A servo rod running along a helicopter's boom must move the tail rotor's pitch slider, which travels at right angles to it. This lever turns the motion, below the tail shaft. Datum: its vertical pivot, at the face toward the supporting post; x aft, y toward the gearbox, z down.

- Pivot: a 3 × 8 × 3 mm ball bearing on an M3 screw, its inner ring against a shim at z = 0.
- Slider: a 5 mm ball centred at x = 28.4, z = 2.5, entering from above. It must be located both ways across the lever.
- Servo rod: a ball on an M2 screw at y = 32, standing on the lower face. Up to 111 N along x.
- A tie to a second arm: M3 screw at x = 10.5, into a post that meets the face z = 0.
- Swing: 11° one way, 7° the other.
- Hands touch it in service. 40 a year.

The bearing and the slider's ball lie in one layer, and the rod's ball stands close below it, its centre 5 mm off the face, so the lever is a flat elbow, milled from plate to 5 mm. Aluminium is stiff enough: the rod's 111 N, 25 mm from the section beside the bearing, bends it with about 29 MPa.

The arms taper outward to 7.6 mm, and a fillet fills the inner corner. The bearing's seat is cut from the post side, 3 mm deep with 0.03 mm of play for retaining compound. A lip with a 6.6 mm hole behind it supports the outer ring and clears the inner one.

A 5.1 mm hole takes the slider's ball with 0.1 mm of play. It goes right through, so the ball can settle at its own height. The rod's ball screws into an M2 thread through the full 5 mm, and the tie has a 3.4 mm clearance hole. The edges are tumbled before anodising, since hands reach them.

The part in build123d (millimetres):

```python
"""Tail bellcrank. Seen from below; the slider's lower ball rides in the cup of the arm along x."""

from build123d import *

UP, DOWN = Vector(0, 0, 1), Vector(0, 0, -1)
CUT = Mode.SUBTRACT
CLEAR = {2: 2.4, 3: 3.4, 4: 4.5, 5: 5.5, 6: 6.6}
BEARINGS = {"MR83": (3, 8, 3), "684": (4, 9, 4), "685": (5, 11, 5), "696": (6, 15, 5), "688": (8, 16, 5), "608": (8, 22, 7), "6800": (10, 19, 5), "6901": (12, 24, 6), "6805": (25, 37, 7)}
BOND = 0.03  # play on a diameter, for retaining compound
BONDED_SEATS = {size: (outside + BOND, width) for size, (_, outside, width) in BEARINGS.items()}
LEAD = 0.3  # lead-in of every seat and shaft end
LEVER_T = 5
BUSH_D = 4.5
RACE_SEAT = BONDED_SEATS["MR83"]
RACE_LIP = 6.6
TAIL_CRANK = (-28, 32)  # the lever's pivot: along the boom from the tail shaft, and sideways from the boom's axis
FORK_R, FORK_TIE = 28.4, 10.5  # from that pivot to the slider's balls, whose arc straddles the shaft, and to the fork's spacer


def outline(*corners):
    """A face with corners (x, y) or (x, y, radius)."""
    with BuildSketch() as face:
        Polygon(*[corner[:2] for corner in corners], align=None)
        for corner in corners:
            if len(corner) > 2:
                fillet(face.vertices().sort_by_distance(corner[:2])[0], corner[2])
    return face.sketch


def turn(profile, at=(0, 0, 0), along=UP, mode=Mode.ADD):
    """Revolves a profile of (radius, z) about an axis."""
    frame = Plane(at, z_dir=along)
    with BuildSketch(Plane(at, x_dir=frame.x_dir, z_dir=-frame.y_dir)) as section:
        Polygon(*profile, align=None)
    revolve(section.sketch, Axis(at, along), mode=mode)


def peg(at, along, d, length, mode=Mode.ADD):
    add(Solid.make_cylinder(d / 2, length, Plane(at, z_dir=along)), mode=mode)


def drill(at, along, d, depth):
    peg(at, along, d, depth, CUT)


def seat(at, along, d, depth):
    """A reamed or bored hole with its lead-in."""
    turn([(0, 0), (d / 2 + LEAD, 0), (d / 2, LEAD), (d / 2, depth), (0, depth)], at, along, CUT)


def lever(face, pivots, m2=(), m3=(), clear=()):
    """A flat lever with reamed pivots and tapped holes for its balls."""
    with BuildPart() as piece:
        with BuildSketch():
            add(face)
            for d, holes in ((2, m2), (3, m3), (CLEAR[3], clear)):
                if holes:
                    with Locations(*holes):
                        Circle(d / 2, mode=CUT)
        extrude(amount=LEVER_T)
        for x, y in pivots:
            seat((x, y, LEVER_T), DOWN, BUSH_D, LEVER_T)
    return piece.part


def elbow(first, second):
    """Two tapered arms square to each other from the origin, along x and y."""
    return outline((-6.8, -6.8, 6), (first + 4, -3.8, 3.5), (first + 4, 3.8, 3.5), (5, 5, 5), (3.8, second + 4, 3.5), (-3.8, second + 4, 3.5))


def fork_arm(face, m2=()):
    """An arm of the fork that pushes the slider from above and below at once, so that it cannot cock; z = 0 faces the post."""
    add(lever(face, [], m2, clear=[(FORK_TIE, 0)]))
    seat((0, 0, 0), UP, *RACE_SEAT)
    drill((0, 0, 0), UP, RACE_LIP, LEVER_T)


with BuildPart() as crank:
    fork_arm(elbow(FORK_R, TAIL_CRANK[1]), [(0, TAIL_CRANK[1])])
    drill((FORK_R, 0, 0), UP, 5.1, LEVER_T)

result = crank.part
```
